At the foot of a valve stem we need a small plug that opens a port in the main disc first, then lifts the disc itself. At full lift it must also close against a seat in the bonnet, to keep pressure off the stem packing.

Measure from the port's lower edge, valve shut:
- Port: 45° cone, 50 to 56 mm across, in steel of 34 HRC.
- Cap over the disc: 118 mm wide inside, with a stop face at 39 and a 64 mm hole through it. Drain holes start 42 mm from the axis. The plug lifts 12 mm before it meets the stop.
- Stem: 48 mm across, foot at 137.9, with a 34 mm socket 48 deep and a 16 mm cross pin 21 above the foot.
- Bonnet seat: 45° cone, 58.5 mm across at 236.65, narrowing upward to 48.5. Total lift is 104 mm.

The stem pushes or pulls with up to 77 kN. Steam, up to 350 °C. Quantity: 300 a year.

Two sealing cones on one short shaft make this a turned part. I use 13Cr stainless bar, hardened to 42 HRC so that it is harder than the port, then ground.

The lower cone runs at 45° from 46 to 80 mm across. On the port it bears on π(28² − 25²) = 500 mm², or 154 MPa at 77 kN. It ends in an 80 mm collar whose top lies 12 mm below the stop. At 40 mm radius the collar stays clear of the drain holes.

The 62 mm shank has 1 mm of play all round in the cap, so the disc can tilt and shift to find its seat. The upper cone narrows at 45° to the stem's 48 mm and covers the whole bonnet seat: 840 mm², 92 MPa.

A 33.97 mm spigot, 42 mm long, enters the stem's socket. It is plain, so it can be turned until the pin holes line up. A 4 mm relief at its root lets the grinding wheel run out at the shoulder.

The model, in FreeCAD:

```python
"""Pilot. Below, the cone that shuts the disc's port; above, the cone that meets the backseat.
The part's z = 0 is its tip, 2 mm below the port's lower edge when the valve is shut."""

from math import radians, tan
import FreeCAD as App
import Part
from FreeCAD import Vector

FLANGE_D = 485
NECK_TOP = 335
JOINT_GAP = 4
GUIDE_D = 274
CONE = tan(radians(30))
RELIEF = 4
SEAT_BORE = 250
SEAT_H = 28
SEAT_CONE_H = 6
SEAT_Z = 17
DISC_D = GUIDE_D - 0.5
DISC_CONE_H = 26
DISC_H = 80
DISC_TIP_R = DISC_D / 2 - DISC_CONE_H * CONE
PORT_D, PORT_CONE_H = 50, 3  # the pilot's seat, at 45 degrees
PILOT_D = 62
PILOT_TIP_D = 46
PILOT_COLLAR_D = 80
PILOT_COLLAR_TOP = 29
PILOT_LIFT, DISC_LIFT = 12, 92
STROKE = PILOT_LIFT + DISC_LIFT
BOX_BOTTOM = 24
STEM_D = 48
SOCKET_D = 34
TANG_L = 42
TANG_D = SOCKET_D - 0.03
PIN_D = 16
PIN_AT = 21
PIN_HOLE = PIN_D - 0.01  # a press fit for the m6 pin
BUSH_HEAD = 16
BUSH_BORE = STEM_D + 0.5
BACKSEAT_H = 5
AXIS_Z = FLANGE_D / 2
BONNET_Z = AXIS_Z + NECK_TOP + JOINT_GAP
DISC_Z = AXIS_Z + SEAT_Z + SEAT_H - SEAT_CONE_H - (SEAT_BORE / 2 - DISC_TIP_R) / CONE
PILOT_Z = DISC_Z + DISC_H - PORT_CONE_H - (PORT_D - PILOT_TIP_D) / 2
BUSH_Z = BONNET_Z + BOX_BOTTOM
STEM_Z = BUSH_Z - BUSH_HEAD + BACKSEAT_H + (BUSH_BORE - STEM_D) / 2 - STROKE
PILOT_L = STEM_Z - PILOT_Z


def tang(z):
    """Corners of the tang that goes into the stem, with a relief for the grinding wheel at its root."""
    r, root = TANG_D / 2, SOCKET_D / 2 - 0.5
    return [(root, z), (root, z + RELIEF), (r, z + RELIEF), (r, z + TANG_L - 1.5), (r - 1.5, z + TANG_L), (0, z + TANG_L)]


def pilot_blank():
    tip, collar, r = PILOT_TIP_D / 2, PILOT_COLLAR_D / 2, PILOT_D / 2
    corners = [
        (0, 0), (tip, 0), (collar, collar - tip),
        (collar, PILOT_COLLAR_TOP - 1), (collar - 1, PILOT_COLLAR_TOP), (r, PILOT_COLLAR_TOP),
        (r, PILOT_L - r + STEM_D / 2), (STEM_D / 2, PILOT_L), *tang(PILOT_L),
        (0, 0),
    ]
    profile = Part.Face(Part.makePolygon([Vector(x, 0, z) for x, z in corners]))
    return profile.revolve(Vector(0, 0, 0), Vector(0, 0, 1), 360)


pin_hole = Part.makeCylinder(
    PIN_HOLE / 2, 2 * TANG_D, Vector(-TANG_D, 0, PILOT_L + PIN_AT), Vector(1, 0, 0)
)

result = pilot_blank().cut(pin_hole)
Part.show(result)
```
